One finger knob serves two places in a syringe pump, three times on the back of the carriage and once on its top, which makes 1,600 a year. At the back it screws onto M5 studs that stand 6 to 11 mm out of a 5.5 mm hole and draws them outward by bearing on the carriage, while stop collars pass 22.5 mm below its axis and reach 12 mm up towards it. On top it is fixed to an M5 stem end 11 mm long, enters a recess 13.5 mm across and 3 mm deep, must stop on the floor of that recess, and passes on 0.17 N m; hands are often gloved and wet with ethanol.

One shape can do both jobs if its lower end fits the recess. So a neck 13 mm across and 4 mm high carries a head 15 mm across and 15 mm high. When the neck stands on the recess floor, the head is still 1 mm above the carriage, so the neck is what stops it. At the back the same end face bears round the stud's hole.

The head's 7.5 mm radius stays 3 mm clear of the passing collars. For 0.17 N m two fingers press round it with 170 / 15 = 11 N each, and a knurl gives wet gloves a hold.

The M5 thread is 12.5 mm deep, so an 11 mm end never bottoms. The knob is turned from 6061-T6 bar and anodised; at these loads steel would only add weight.

The part in OpenSCAD (millimetres):

```openscad
// Plunger knob.

$fn = 96;

KNOB_D = 15;
KNOB_H = 15;
NECK_D = 13;
NECK_H = 4;
KNOB_THREAD = 11;
PITCH = 0.8;  // M5
CHAMFER = 0.4;
eps = 0.01;

// A hole up from z = 0.
module bore(d, depth) {
    translate([0, 0, -eps])
        cylinder(d = d, h = depth + eps);
}

module tapped(d, depth) {
    bore(d, depth);
    bore(d - PITCH, depth + 3 * PITCH);
}

// The neck and the knob above it, chamfered at both ends.
module turned() {
    top = NECK_H + KNOB_H;
    rotate_extrude()
        polygon([
            [0, 0],
            [NECK_D / 2 - CHAMFER, 0],
            [NECK_D / 2, CHAMFER],
            [NECK_D / 2, NECK_H],
            [KNOB_D / 2, NECK_H],
            [KNOB_D / 2, top - CHAMFER],
            [KNOB_D / 2 - CHAMFER, top],
            [0, top]
        ]);
}

// the knurl is drawn smooth
difference() {
    turned();
    tapped(5, KNOB_THREAD + 1.5);
}
```
